- Job: clamp two 5 mm cables side by side against a fixed clip on the outside of a drone, so that a tug on them does not reach their plugs.
- Datum: the clip's flat outer face, midway between the cables, at the height of the clamping screw.
- The clip's face is 22 wide. It reaches 10 above the datum and 15 below.
- The cables run upright, 5.5 to either side. Each lies half in the clip, in a groove of 2.4 radius. Their 5 mm jackets end 4 above the datum; thinner leads, of 2.6 and 3 mm, run on upward from there.
- The clip has a 1.7 mm pilot hole at the datum, 6.5 deep, for a 2.2 mm thread-forming screw 9.5 long.
- The screw's tip must not come out behind, where the body's side is 1 mm away.
- Outdoors, in rain and vibration; hands and cables brush past it.
- 40 are needed a year.

One screw has to press evenly on two cables, so it goes midway between them. The jaw is a block with the outline of the clip's face, 22 x 25 mm, sintered in PA12.

Two grooves of 4.8 mm diameter match the clip's. With half-round grooves the jaw's face would meet the clip's after squeezing a 5 mm jacket by 0.2 mm. That is too little: a jacket 0.2 mm thin, in grooves sintered 0.2 mm wide, would lie 0.2 mm loose, and a tug would reach its plug. So the jaw's inner face stands 0.6 mm back from the grooves' axes, and the screw can squeeze even that jacket by 0.4 mm. The gap between the faces need not close: the screw is tight once neither cable slides.

The thickness of 5.9 mm follows from the screw. Its head sits in a pocket 4.8 mm wide and 2 mm deep, so 3.9 mm of nylon lies under it. A 9.5 mm screw then reaches at most 5.6 mm into the clip and stays inside its 6.5 mm. The hole through the jaw is 2.6 mm, so the thread pulls only in the clip. The outer edges have 1 mm chamfers, since hands and cables rub there.

The model, in build123d:

```python
"""Cable jaw. Squeezes the two cables into the clip.

The brief's datum lies at (-72.5, -43, 116). z is up, and the jaw stands on the -x side of the clip's face.
"""

from build123d import *

CLEAR = {2.2: 2.6, 2.5: 2.9, 2.9: 3.3, 3: 3.4, 4: 4.5, 5: 5.5}
SIDES = (1, -1)
CROWN_Z = 126
CLIP_Y = -43
CLIP_X, CLIP_W, CLIP_JAW, CLIP_FOOT, CLIP_SCREW_Z, CLIP_GRIP = -72.5, 22, 6.5, 101, 116, 4.8
CLIP_GAP = 0.6  # from the grooves' axes back to the jaw's face, so that the screw can squeeze thin jackets too
CLIP_HOLES = [(CLIP_X, CLIP_Y + s * 5.5) for s in SIDES]


def facing(point, way, across=None):
    """A place at point whose z axis looks along way."""
    return Location(Plane(point, x_dir=across, z_dir=way))


CUT = Mode.SUBTRACT


def boss(a, b, d, end_d=None, mode=Mode.ADD):
    axis = Vector(b) - Vector(a)
    plane = Plane(a, z_dir=axis)
    add(Solid.make_cone(d / 2, end_d / 2, axis.length, plane) if end_d else Solid.make_cylinder(d / 2, axis.length, plane), mode=mode)


def bore(a, b, d, end_d=None):
    boss(a, b, d, end_d, CUT)


def hole(z0, z1, d, end_d=None):
    bore((0, 0, z0), (0, 0, z1), d, end_d)


def block(x, y, z, mode=Mode.ADD):
    x, y, z = sorted(x), sorted(y), sorted(z)
    add(Solid.make_box(x[1] - x[0], y[1] - y[0], z[1] - z[0], Plane((x[0], y[0], z[0]))), mode=mode)


def span(width, middle=0):
    return middle - width / 2, middle + width / 2


with BuildPart() as jaw:
    block((CLIP_X - CLIP_JAW, CLIP_X - CLIP_GAP), span(CLIP_W, CLIP_Y), (CLIP_FOOT, CROWN_Z))
    chamfer(jaw.faces().sort_by(Axis.X)[0].edges(), 1)
    with Locations(*CLIP_HOLES):
        hole(CLIP_FOOT, CROWN_Z, CLIP_GRIP)
    with Locations(facing((CLIP_X, CLIP_Y, CLIP_SCREW_Z), (-1, 0, 0))):
        hole(0, CLIP_JAW, CLEAR[2.2])
        hole(CLIP_JAW - 2, CLIP_JAW, 4.8)

result = jaw.part
```
